- Gives an instrument's arm nine repeatable angles, 50° to 90° in 5° steps, each within 0.02°. Two per instrument, 60 a year.
- Datum: pivot axis; angles on the ring count from the 70° position.
- Arm disc: pocket Ø114, 4 mm deep. At radius 49: M3 threads at 45°, 135°, 225° and 315°; Ø4 dowels at 90° and 270°, whose spacing may be out by 0.5 mm.
- A Ø79.8 spindle flange passes through the middle. The fixed frame runs 0.3 mm from the pocket's mouth.
- Index pin, in the frame at radius 52: a cone sloping 10° to its axis, tip Ø2.4, entering 3.4 mm. Its trim, a quarter turn of an eccentric bush either way, can shift it 0.2 mm radially and 0.2 mm sideways, which turns the arm 0.22°.
- Arm stop, in the frame opposite the pin: Ø6 dowel at radius 49, reaching 3.2 mm into the pocket.
- Load: 150 N on the arm at 240 mm, so 150 × 240/52 = 690 N on the pin.

At 52 mm radius 0.02° is only 0.018 mm, so the pin must seat without play. Each notch tapers at the cone's 10° and touches it on both flanks. Radially it is 1 mm longer than wide, so the pin fixes the angle and nothing else, and its trim can't jam it.

The notches are 3.6 mm wide at the mouth and 4.5 mm apart, which leaves lands of about 0.9 mm under 690 N. That asks for hard metal: 17-4PH, turned, drilled and aged. The notches are sunk by electrode afterwards, so ageing can't move them. The flank pressure, by estimate 2,200 MPa, may still mark them and has to be tested.

One dowel fits a round hole and centres the ring. The other stands in a 5 × 4.02 mm radial slot, which takes up the ±0.5 mm. Countersunk screws stay flush beneath the frame.

The stop's slot is 6.5 mm wide and leaves 0.25 mm at each end, or 0.29°, so the pin, not the stop, sets 50° and 90°, even at full trim, whose 0.22° is 0.19 mm at the stop. A 6.3 mm slot leaves only 0.15 mm, 0.04 mm too little, and the pin then can't seat at one of the two ends.

The part in FreeCAD (millimetres):

```python
"""Index ring. The index pin's cone seats on both flanks of a tapered radial notch, which fixes the angle only; the ends of the slot stop the arm."""

import math
import FreeCAD as App
import Part
from FreeCAD import Vector

CLEARANCE = {2: 2.4, 2.5: 2.9, 3: 3.4, 4: 4.5, 5: 5.5, 6: 6.6, 8: 9}
SUNK_HEAD = 2.24  # ISO 10642, times the thread
EDGE = 0.4
INCIDENCE, INCIDENCE_MAX, INCIDENCE_STEP = 50, 90, 5
SWING = INCIDENCE_MAX - INCIDENCE
ANGLES = range(INCIDENCE, INCIDENCE_MAX + 1, INCIDENCE_STEP)
MID_ANGLE = INCIDENCE + SWING / 2
RING_OD = 114
RING_ID = 82
RING_T = 4
RING_SCREW_R = 49
RING_SCREWS = (45, 135, 225, 315)
RING_PLAY = 0.4
NOTCH_PLAY = 1
RING_DOWELS = (90, 270)
DOWEL_SLOT_L, DOWEL_SLOT_W = 5, 4.02  # for an ISO 2338 dowel 4 m6
ARM_STOP = (6, 16, 1.2)
STOP_PLAY = 0.5  # half of it at each end, more than the pin's trim moves the arm there
PIN_R = 52
PIN_TIP = 2.4
PIN_TAPER = 10
PIN_ENTERS = 3.4
PIN_SLOPE = math.tan(math.radians(PIN_TAPER))
NOTCH_W = PIN_TIP + 2 * PIN_ENTERS * PIN_SLOPE
UP, DOWN = Vector(0, 0, 1), Vector(0, 0, -1)


def circle(radius, angles, z=0):
    return [Vector(radius * math.cos(math.radians(a)), radius * math.sin(math.radians(a)), z) for a in angles]


def slot(centres, width, z=0):
    """Outline of a slot along x on the level z, with the given distance between the centres of its ends."""
    c, r = centres / 2, width / 2
    return Part.Wire([
        Part.LineSegment(Vector(-c, -r, z), Vector(c, -r, z)).toShape(),
        Part.Arc(Vector(c, -r, z), Vector(c + r, 0, z), Vector(c, r, z)).toShape(),
        Part.LineSegment(Vector(c, r, z), Vector(-c, r, z)).toShape(),
        Part.Arc(Vector(-c, r, z), Vector(-c - r, 0, z), Vector(-c, -r, z)).toShape(),
    ])


def radial(shape, radius, angle):
    """The shape moved out along x to the radius, then turned about the ring's axis."""
    return shape.translated(Vector(radius, 0, 0)).rotated(Vector(0, 0, 0), UP, angle)


def countersink(m, depth, place):
    mouth, hole = SUNK_HEAD * m / 2 + EDGE, CLEARANCE[m] / 2
    start = place + Vector(0, 0, EDGE)
    cone = Part.makeCone(mouth, hole, mouth - hole, start, DOWN)
    return cone.fuse(Part.makeCylinder(hole, depth + EDGE, start, DOWN))


def stop_slot():
    r = (ARM_STOP[0] + STOP_PLAY) / 2
    first, last = 180 - SWING / 2, 180 + SWING / 2
    inner = circle(RING_SCREW_R - r, (first, 180, last))
    outer = circle(RING_SCREW_R + r, (first, 180, last))
    ends = circle(RING_SCREW_R, (first, last))
    tips = circle(r, (first - 90, last + 90))
    wire = Part.Wire([
        Part.Arc(*outer).toShape(),
        Part.Arc(outer[2], ends[1] + tips[1], inner[2]).toShape(),
        Part.Arc(inner[2], inner[1], inner[0]).toShape(),
        Part.Arc(inner[0], ends[0] + tips[0], outer[0]).toShape(),
    ])
    return Part.Face(wire).extrude(Vector(0, 0, RING_T))


def dowel_slot():
    """One dowel centres the index ring; the other stands in this radial slot and only keeps it from turning."""
    body = Part.Face(slot(DOWEL_SLOT_L - DOWEL_SLOT_W, DOWEL_SLOT_W)).extrude(Vector(0, 0, RING_T))
    return radial(body, RING_SCREW_R, RING_DOWELS[1])


ring = Part.makeCylinder((RING_OD - RING_PLAY) / 2, RING_T)
ring = ring.cut(Part.makeCylinder(RING_ID / 2, RING_T))
ring = ring.cut(stop_slot())

notch = Part.makeLoft([
    slot(NOTCH_PLAY, NOTCH_W - 2 * RING_T * PIN_SLOPE),
    slot(NOTCH_PLAY, NOTCH_W, RING_T),
], True, True)
for angle in ANGLES:
    ring = ring.cut(radial(notch, PIN_R, angle - MID_ANGLE))

for place in circle(RING_SCREW_R, RING_SCREWS, RING_T):
    ring = ring.cut(countersink(3, RING_T, place))
for place in circle(RING_SCREW_R, RING_DOWELS[:1]):
    ring = ring.cut(Part.makeCylinder(4 / 2, RING_T, place))
ring = ring.cut(dowel_slot())

result = ring.removeSplitter()
Part.show(result)
```
